The HEPA filter of an air shower is clamped with its gasket against a seat of 1.5 mm sheet, which has an opening 560 mm square. Beside the opening the sheet is too limp to keep the gasket evenly squeezed. I need a stiffener for its back, one at each upright side of the opening.

From the opening's centre, the gasket bears between 282 and 299 mm. It is squeezed from 6 to 4 mm and seals between 25 and 40%, so the seat may give way by 0.5 mm at most. The gasket's push has not been measured yet.

The seat's side wall stands 340 mm from the centre. Cross members above and below start 282 mm from it. The outer skin is 92 mm behind the seat. Air flows through the opening, so keep it free.

With two filters per booth, we need 1,200 a year.

The gasket's push is unknown, so I aim for as much stiffness as a simple piece can add. Beside the opening, the seat is a strip 60 mm wide with a second moment of 60 x 1.52³ / 12 = 18 mm⁴. An angle of 25 x 25 x 1.52 mm has about 4500 mm⁴, some 250 times as much.

Its foot reaches from 282 to 307 mm and, past the 3 mm of its bend, lies flat on the seat behind the gasket. The other leg stands up at 282, 2 mm outside the opening's edge, where it is right behind the gasket's inner rim and out of the air's way.

The length of 520 mm leaves 22 mm to the cross member at each end. A plain angle without holes fits either side of the opening.

It is cut by laser from stainless 304 and bent once. Whether the seat stays within 0.5 mm is to be measured with a filter clamped in.

The model, in CadQuery:

```python
"""Seat rib."""

import cadquery as cq

STOUT = 1.52
FLANGE = 25
RIB_L = 520


def angle_rib(leg, t, length):
    """An equal angle along y; its foot lies on x = 0."""
    return (
        cq.Workplane("XZ")
        .workplane(offset=-length / 2)
        .moveTo(0, leg)
        .lineTo(0, 2 * t)
        .tangentArcPoint((2 * t, 0), relative=False)
        .lineTo(leg, 0)
        .lineTo(leg, t)
        .lineTo(2 * t, t)
        .tangentArcPoint((t, 2 * t), relative=False)
        .lineTo(t, leg)
        .close()
        .extrude(length)
    )


result = angle_rib(FLANGE, STOUT, RIB_L)
```
